Five leads, from heater, cut-out, thermocouple and two earth points, leave a heated stage that rises 70 mm up to 60 times an hour. They need one holding point that travels with the stage, so that their ends never flex.

Take the stage's axis and its underside as datum, with the stage down and the operator at -y. The leads come out through a window in the stage, x ±25, y -66 to -12. A skirt of 145 mm inside diameter surrounds the underside and reaches 36 down. On the axis turns a belt pulley 68 mm across, which the leads must not touch. Four guide rods of 16 mm are fixed under the stage at x ±42, y ±42. A fixed plate lies 48 below and is 15 thick. The leads pass it through a slot, x ±17, y -81 to -45, and should be held inside that slot when the stage is down. The stage can overrun downward by 2.

The bundle is about 6 mm thick and its insulation rests against your part. Sixty a year.

The load is only a bundle of wires, so a bracket of 2 mm galvanised sheet will do, laser-cut with one bend. Sixty a year need no tool.

The foot is screwed under the stage beside the window with two M3 screws. The web hangs 62 mm down at the front. It holds the bundle 55 mm below the stage, which is inside the slot when the stage is down, and about 29 mm outside the pulley's rim.

A slot of 3 x 6 mm leaves a 7 mm bar at the web's edge. The cable tie goes through the slot and round this bar, so it can't slide down.

The foot's outer corner is cut off at a slant. Left square, it would lie 81 mm from the axis, and the skirt begins at 72.5. The cut foot stays about 1 mm inside, and its rear edge clears the left front guide rod by 1 mm. The bracket is tumbled, because the moving wires lie against its edges.

The model, in CadQuery:

```python
"""Cable bracket, drawn upside down: z points down from the stage's underside.

The origin, in the middle of the heel, lies at x -12, y -60 from the stage's axis, and the foot runs toward the stage's -x.
"""

import cadquery as cq

CLEAR = {3: 3.4, 4: 4.5, 5: 5.5, 6: 6.6, 8: 9}
CABLE_BRACKET = (31, 62, 18)
CABLE_BRACKET_HOLES = [(17, 5), (24, 5)]
TIE_BAR, TIE_SLOT, TIE_SLOT_Z = 7, (3, 6), 55
BRACKET_T, BRACKET_BEND = 2, 2


def angle_bracket(foot, height, wide):
    """A bent bracket with its heel at the origin, the foot along x and the web along z."""
    return (
        cq.Workplane("XZ")
        .polyline([(0, 0), (foot, 0), (foot, BRACKET_T), (BRACKET_T, BRACKET_T), (BRACKET_T, height), (0, height)])
        .close()
        .extrude(wide / 2, both=True)
        .edges(cq.selectors.NearestToPointSelector((BRACKET_T, 0, BRACKET_T)))
        .fillet(BRACKET_BEND)
        .edges(cq.selectors.NearestToPointSelector((0, 0, 0)))
        .fillet(BRACKET_BEND + BRACKET_T)
    )


foot, height, wide = CABLE_BRACKET

# the foot stays inside the skirt
corner = (
    cq.Workplane("XY")
    .polyline([(6, -wide / 2), (foot, -wide / 2), (foot, 3)])
    .close()
    .extrude(BRACKET_T)
)

# for the cable tie
tie_slot = cq.Workplane("XY").box(2 * BRACKET_T, *TIE_SLOT).translate(
    (0, TIE_BAR + (TIE_SLOT[0] - wide) / 2, TIE_SLOT_Z)
)

result = (
    angle_bracket(foot, height, wide)
    .cut(corner)
    .copyWorkplane(cq.Workplane("XY", origin=(0, 0, BRACKET_T)))
    .pushPoints(CABLE_BRACKET_HOLES)
    .hole(CLEAR[3], BRACKET_T)
    .cut(tie_slot)
)
```
